Inside the earthed can on top of a sputter gun, cooling water must pass from two live metal tubes to plastic hose. This part does it. Datum: its underside and the can's axis.

- Below lies a live metal contact, Ø24, with two M3 threads on radius 9, at 25° and 205° from x.
- Two tubes, Ø4 with a 2.4 bore, stand at y ±4 and rise 10 above the contact. Each has an O-ring 4 x 1.5.
- A live Ø2 pin comes down at x 3.5 into the contact.
- Can: bore Ø31, roof 20 above the datum, side holes of Ø10 at y±, 14 up, for M5 push-in fittings with a 7.5 thread and a sealing ring.
- Up to 600 V DC, or RF at 13.56 MHz; water at 25 °C, 3 bar.
- 120 a year.

The part is a water joint and an insulator at once. PEEK takes threads, hardly swells in water and loses little RF power. At 120 a year it is turned from rod, then drilled and tapped.

It is Ø30.8 and 19 high, so it slides into the can and stays 1 mm under the roof. Each tube enters a 4.1 mm hole and stops on a shoulder 10 up. Its O-ring sits in a 6.3 mm pocket, squeezed by 23%, and the contact closes the pocket from below. From there a 3 mm way rises to a 2.5 mm cross hole and out to the M5 thread. A small flat at each thread's mouth gives the fitting's ring a face on the round side.

The screws into the contact are live. Their heads are sunk to 6 mm above the underside, which leaves 11 mm of air between them and the roof.

The model, in build123d:

```python
"""Water head. It sits on the ends of the live risers, and turns the water out to the plastic tubes; nearly two metres of hose lie between it and the next metal."""

from build123d import *

PITCH = {3: 0.5, 4: 0.7, 5: 0.8, 6: 1, 8: 1.25, 10: 1.5, 12: 1.75}
CORE = {3: 2.5, 4: 3.3, 5: 4.2, 6: 5, 8: 6.8, 10: 8.5, 12: 10.2}
CLEAR = {3: 3.4, 4: 4.5, 5: 5.5, 6: 6.6, 8: 9}
CAN_BORE = 31
CAN_TOP = 186
CAN_ROOF = 4
JACK_OFF = 3.5
JACK_PIN = 2
PIN_CLEAR = JACK_PIN + 0.2
WATER_D = 4
WATER_Z = 176
NIPPLE_SEAT = 14.5
NIPPLE_SEAT_D = 8.5
NIPPLE_THREAD = 7.5
RISER_SEAT = WATER_D + 0.1
RISER_GLAND = 6.3
RISER_WAY = 3
CROSS_WAY = 2.5
RISER_OFF, RISER_TOP, HEAD_D, HEAD_Z, HEAD_ROOM = 4, 172, CAN_BORE - 0.2, 162, 1
HEAD_SCREW_R = 9
HEAD_SCREW_TURN = 25
HEAD_GRIP = 6
HEAD_SCREW_ROOM = 6
UP = (0, 0, 1)
RIGHT = (1, 0, 0)
BACK = (0, 1, 0)
CUT = Mode.SUBTRACT
ON_FLOOR = (Align.CENTER, Align.CENTER, Align.MIN)


def at(point, z=UP, x=None):
    """A place: its origin, the way of its z and, if it matters, of its x."""
    return Plane(origin=point, z_dir=z, x_dir=x or (BACK if abs(Vector(z).normalized().X) > 0.999 else RIGHT if abs(Vector(z).X) < 1e-6 else None)).location


def rod(d, start, end, mode=Mode.ADD):
    way = Vector(end) - Vector(start)
    with Locations(at(start, way)):
        Cylinder(d / 2, way.length, align=ON_FLOOR, mode=mode)


def disc(d, z0, z1, mode=Mode.ADD):
    rod(d, (0, 0, min(z0, z1)), (0, 0, max(z0, z1)), mode)


def bore(d, z0, z1):
    disc(d, z0, z1, CUT)


def tapped(d, z, depth):
    """A blind thread from the face at z, downward if depth is positive; the drill runs on 1.5 pitches."""
    bore(d, z, z - depth)
    bore(CORE[d], z, z - depth - 1.5 * PITCH[d] * (1 if depth > 0 else -1))


high, outlet = CAN_TOP - CAN_ROOF - HEAD_ROOM - HEAD_Z, WATER_Z - HEAD_Z
with BuildPart() as head:
    disc(HEAD_D, 0, high)
    for side in (-1, 1):
        with Locations((0, side * RISER_OFF)):
            bore(RISER_GLAND, 0, 2)
            bore(RISER_SEAT, 0, RISER_TOP - HEAD_Z)
            bore(RISER_WAY, 0, outlet + 1.5)
        with Locations(at((0, side * NIPPLE_SEAT, outlet), (0, side, 0))):
            bore(NIPPLE_SEAT_D, 0, HEAD_D / 2 - NIPPLE_SEAT)
            tapped(5, 0, NIPPLE_THREAD + 0.5)
            bore(CROSS_WAY, RISER_OFF - NIPPLE_SEAT, 0)
    with Locations((JACK_OFF, 0)):
        bore(PIN_CLEAR, 0, high)
    with PolarLocations(HEAD_SCREW_R, 2, HEAD_SCREW_TURN):
        bore(CLEAR[3], 0, high)
        bore(HEAD_SCREW_ROOM, HEAD_GRIP, high)

result = head.part
```
